Design the rotor, 2,000 a year, that draws room air through a condenser and blows it back over a compressor. It sits on a motor shaft that turns at 1,300 rpm, anticlockwise seen from the condenser, and takes at most 30 W: the shaft is 7.9 mm thick up to a shoulder, then has a 9 mm long M5 end with a flat, 4.4 mm across. Ahead of the shoulder, a 196 mm ring round the axis lies at 14 to 15 mm and the fins begin at 42 mm; behind it, the motor's boss begins at 9.5 mm, and the air is dusty and warm.

At 2,000 a year a bent sheet wheel needs no mould. I cut hub, arms and five blades from one piece of 1.21 mm aluminium 5052-H32, bend the blades and balance the wheel.

- **Diameter:** 190 mm over the arms' corners, 3 mm inside the ring.
- **Blades:** bent 34° forward, with the raised edge leading, so they push air back towards the motor. They reach 32 mm ahead of the shoulder, through the ring, and stay almost 10 mm from the fins.
- **Bends:** they start 6 mm outside the 52 mm hub disc, so their ends are free.
- **Arms:** 13 mm wide. A blade of about 9 g pulls with 0.009 x 0.063 x 136² = 10 N, 13 mm ahead of its arm. That bends the arm to about 130/3.2 = 41 MPa, which is low for this alloy.
- **Hub:** a 5.1 mm hole with a flat takes the torque, 30/136 = 0.22 N·m at most; a nut clamps it to the shoulder.

CAD program (build123d, mm):

```python
"""Fan blade."""

from build123d import *

SHEET = 1.21
FAN_D = 190
FAN_BLADES = 5
FAN_PITCH = 34
SHAFT_END = 5
SHAFT_FLAT = 4.4
X = Vector(1, 0, 0)
CUT = Mode.SUBTRACT
FROM_X_AXIS = (Align.CENTER, Align.MIN)


def flange(length, t, height=0, leg=None, angle=90):
    """A bend of radius t that starts on the x axis and rises toward +y, to a height or into the outline leg."""
    with BuildPart() as bent:
        with BuildSketch(Plane.XZ):
            Rectangle(length, t, align=FROM_X_AXIS)
        revolve(axis=Axis((0, 0, 2 * t), X), revolution_arc=angle)
        with BuildSketch(Pos(0, 0, 2 * t) * Rot(angle, 0, 0) * Pos(0, 0, -2 * t)):
            add(leg) if leg else Rectangle(length, height - 2 * t, align=FROM_X_AXIS)
        extrude(amount=t)
    return bent.part


def shaft_end(play=0):
    """The section of the motor's M5 end with its flat."""
    with BuildSketch() as section:
        Circle(SHAFT_END / 2 + play)
        split(bisect_by=Plane.YZ.offset(SHAFT_FLAT - SHAFT_END / 2 + play), keep=Keep.BOTTOM)
    return section.sketch


root, span = 32, FAN_D / 2 - 33
with BuildSketch() as wing:
    Polygon((-span / 2, 0), (span / 2, 0), (span / 2 - 3, 26), (span / 2 - 18, 60), (-span / 2, 30), align=None)
    fillet(wing.vertices().filter_by_position(Axis.Y, 1, FAN_D), 10)
with BuildPart() as blade:
    with BuildSketch():
        Circle(root - 6)
        with PolarLocations(0, FAN_BLADES):
            Rectangle(root + span, 13, align=(Align.MIN, Align.MAX))
        add(shaft_end(0.05), mode=CUT)
    extrude(amount=SHEET)
    with PolarLocations(root + span / 2, FAN_BLADES):
        add(flange(span, SHEET, leg=wing.sketch, angle=FAN_PITCH))

result = blade.part
```
